The carriage of a bin-handling head has three cross tracks. This plate closes their ends, stops the slide and carries sensors.

Datum: carriage's rear face (x), lower track's outer face (z).

- M8 threads in the tracks' ends: x = 30 and 80 at z = 7.5 and 797.5; x = 21 at z = 174 and 254.
- Inside, two rubber buffers with M10 studs at x = 55, z = 75 and 730. About 6 kN each in a crash stop.
- Outside, sensors at (88, 755), (130, 400) and (510, 200), on M5 screws; one at (120, 160) on three M8.
- A sensor rail 60 high is welded on outside, x = 170 to 565, its middle at z = 125.
- It must be possible to hoist the plate.
- 40 a year.

Buffer force decides the thickness. The upper buffer pushes 67.5 below the top screws and 476 above the next ones: 6 kN × 67.5 × 476 / 543.5 = 355 N m. Through the buffer's hole the plate is 160 wide, and at 8 mm that gives about 210 N/mm². S355 stands that for a rare crash stop.

Laser cutting makes the outline free, so the plate follows its jobs. A column 150 to 255 wide joins the tracks, and a tail runs out to x = 565 for the furthest sensor. A sloping edge leads from one to the other, and the welded rail stiffens the tail.

Buffers and sensors screw into threads in the plate itself, so no nuts are needed on the inside, where the slide runs. An M12 thread at (190, 545) takes an eye for hoisting. All holes go right through, so left and right are one piece.

The part in FreeCAD (millimetres):

```python
"""End plate. The brief's x = 0 and z = 0 lie at x = 1640 (BACK_X) and z = 1360 (CROSS_Z[0]) here; y = 0 is the middle of the thickness."""

import FreeCAD as App
import Part
from FreeCAD import Vector

CLEAR = {3: 3.4, 4: 4.5, 5: 5.5, 6: 6.6, 8: 9, 10: 11, 12: 13.5, 14: 15.5, 16: 17.5, 20: 22}  # ISO 273
THIN = 12


def grid(us, vs):
    return [(u, v) for u in us for v in vs]


def pair(size, about=0):
    return (about - size, about + size)


def row(count, pitch, about=0):
    return [about + (k - (count - 1) / 2) * pitch for k in range(count)]


CHANNEL = (110, 60, 15)
BACK_X = 1640
END_T = 8
CROSS_X, CROSS_Z = BACK_X + CHANNEL[0] / 2, (1360, 2165)  # outer faces of the cross channels
WEIGHT_CHANNEL, WEIGHT_Z = (160, 55, 18), 1574
END_OUTLINE = [(BACK_X, CROSS_Z[0] - 6), (1790, CROSS_Z[0] - 6), (1790, 1475), (2205, 1475), (2205, 1650), (2060, 1650), (1895, 1800), (1895, 1925), (1810, 1925), (1810, 2175), (BACK_X, 2175)]
END_SCREWS = [*grid(pair(25, CROSS_X), (CROSS_Z[0] + CHANNEL[2] / 2, CROSS_Z[1] - CHANNEL[2] / 2)), *grid([BACK_X + THIN + WEIGHT_CHANNEL[2] / 2], pair(40, WEIGHT_Z))]
SLING_BOLT = (1830, 1905)  # closes the thread by which an end plate is slung
SHIFT_BUFFERS = grid([CROSS_X], (1435, 2090))
PHOTO_EYES = [(1728, 2115), (2150, 1560)]
DISTANCE_SENSOR_AT = (1770, 1760)
STACK_SENSOR_AT = (1705, 1520)


def outline(*corners):
    """A polygon face, on the plate's low y side."""
    points = [Vector(x, -END_T / 2, z) for x, z in corners]
    return Part.Face(Part.makePolygon(points + points[:1]))


def holes(points, d):
    """Cutters for round holes through the plate."""
    return [Part.makeCylinder(d / 2, END_T + 2, Vector(x, -END_T / 2 - 1, z), Vector(0, 1, 0)) for x, z in points]


SENSOR_SCREWS = {"eye": [(x, z + d) for x, z in PHOTO_EYES for d in pair(20)],
                 "distance": grid([DISTANCE_SENSOR_AT[0]], pair(32, DISTANCE_SENSOR_AT[1])),
                 "stack": grid([STACK_SENSOR_AT[0] + 55], row(3, 40, STACK_SENSOR_AT[1]))}


def make_end_plate():
    plate = outline(*END_OUTLINE).extrude(Vector(0, END_T, 0))
    return plate.cut([
        *holes(END_SCREWS, CLEAR[8]),
        *holes(SENSOR_SCREWS["stack"], 8),
        *holes(SHIFT_BUFFERS, 10),
        *holes([SLING_BOLT], 12),
        *holes(SENSOR_SCREWS["eye"] + SENSOR_SCREWS["distance"], 5),
    ])


result = make_end_plate()
Part.show(result)
```
